When the drive board of a robot joint is pushed into place, it has to find the motor's three-pole plug blind. This piece holds the plug ready. Heights run rearward from a shelf in the housing; x points outward from the joint's axis.

- Shelf: flat from radius 35.5 outward, its inner edge chamfered 0.5 mm, with two M2.5 threads 8.5 mm deep at x = 38.2, 3.3 mm either side of the centre line.
- Plug: 11.2 mm across by 5.2 mm radially, centred at x = 33. It stands from 7.4 to 12.4 mm and is bonded in.
- Leads: three, Ø1.8, 3.5 mm apart, coming straight back from the motor at x = 33.
- Another lead, Ø1, passes 8.4 mm to one side.
- Brake parts leave a notch 20 mm wide, open outward from x = 29.5. The cover's inside is at radius 41.5.

The plug is pushed and pulled along the axis. Expect 60 °C, and 600 pieces a year without a mould.

A small block with a lead passage and gripping cheeks would need two set-ups to mill, and a mould is ruled out. It is sintered in PA12, which insulates and stands 60 °C.

The block is 7.4 mm high, so the plug's base rests at the right height. It is 14.4 mm wide, which leaves 0.7 mm to the lead beside it. It runs from x = 30.2 to radius 41, inside both notch and cover. A 9.6 × 2.6 mm slot passes the three leads.

Two cheeks, 1.4 mm thick and 3 mm high, hold the plug's ends with 0.4 mm of play for the bond.

The plug hangs inside the shelf's edge, so pushing the board on tries to tip the block inward. It would tip about the two points where its sides cross the edge of the flat, at x = 34.8, which is 1.8 mm outside the plug's centre. Two M2.5 screws, 3.4 mm farther out, hold it down with about half of the push. Pulling the board off loads them more: the block then pivots on its outer edge, 8 mm from the plug's centre and 2.8 mm from the screws, which together carry about 2.9 times the pull. A pull of 50 N would put 71 N on each, or 8 MPa under its head, which PA12 bears. M2.5 × 12 screws reach 4.6 mm into the housing.

CAD program (CadQuery, mm):

```python
"""Plug holder. The motor's plug is potted in here, so that the drive board mates it as it is pushed on. Its x points outward. Its z runs forward from the plug's base, so the shelf lies at z = 7.4."""

import math

import cadquery as cq

CLEAR = {2: 2.2, 2.5: 2.9, 3: 3.4}  # clearance holes
HUB_H = 6
COVER_H = 21
Z_SEAM = HUB_H + COVER_H
SKIRT_H = 5
Z_SHELF = Z_SEAM + SKIRT_H
EAR_T = 2.5
AIR_GAP = 0.2
ARMATURE_T = 2
LINING_T = 0.5
BRAKE_CORE_T = 1
FLATS_LEAD = 0.5
Z_POLE = Z_SHELF - EAR_T
Z_ARMATURE = Z_POLE - AIR_GAP - ARMATURE_T
Z_BRAKE_CORE = Z_ARMATURE - LINING_T - BRAKE_CORE_T
Z_FLATS = Z_BRAKE_CORE - FLATS_LEAD - 0.1
CODE_T = 1
READ_GAP = 1.4
CARRIER_H = 6.4
MOUNT_T = 2
PAD_GAP = 0.8
SENSOR_BOARD_T = 1
Z_CODE_SEAT = Z_FLATS - CARRIER_H
Z_CODE = Z_CODE_SEAT - CODE_T
Z_SENSOR_BOARD = Z_CODE - READ_GAP - SENSOR_BOARD_T
Z_MOUNT = Z_SENSOR_BOARD - MOUNT_T - PAD_GAP  # the drive board lies against this, its parts toward the cover
MR30 = (11.2, 5.2, 7)
MR30_PITCH = 3.5
MR30_PLUG_H = 5
LEAD_ANGLE = 30
MOTOR_PORT = (LEAD_ANGLE, 33, 0)
HOLDER_W, HOLDER_R, HOLDER_CHEEK, HOLDER_PLAY, HOLDER_SCREW_R, HOLDER_SCREW_PITCH = 14.4, 41, 3, 0.4, 38.2, 6.6
Z_MOTOR_PLUG = Z_MOUNT + MR30[2] + MR30_PLUG_H

length, width, _ = MR30
inner = MOTOR_PORT[1] - (width + HOLDER_PLAY) / 2
corner = math.sqrt(HOLDER_R**2 - (HOLDER_W / 2) ** 2)
holder = (
    cq.Workplane("XY")
    .moveTo(inner, -HOLDER_W / 2)
    .lineTo(corner, -HOLDER_W / 2)
    .threePointArc((HOLDER_R, 0), (corner, HOLDER_W / 2))
    .lineTo(inner, HOLDER_W / 2)
    .close()
    .moveTo(MOTOR_PORT[1], 0)
    .slot2D(2 * MR30_PITCH + width / 2, width / 2, 90)
    .pushPoints([(HOLDER_SCREW_R, y * HOLDER_SCREW_PITCH / 2) for y in (-1, 1)])
    .circle(CLEAR[2.5] / 2)
    .extrude(Z_SHELF - Z_MOTOR_PLUG)
)

cheek_t = (HOLDER_W - length - HOLDER_PLAY) / 2
cheeks = (
    cq.Workplane("XY")
    .pushPoints([(MOTOR_PORT[1], y * (HOLDER_W - cheek_t) / 2) for y in (-1, 1)])
    .rect(width + HOLDER_PLAY, cheek_t)
    .extrude(-HOLDER_CHEEK)
)

result = holder.union(cheeks)
```
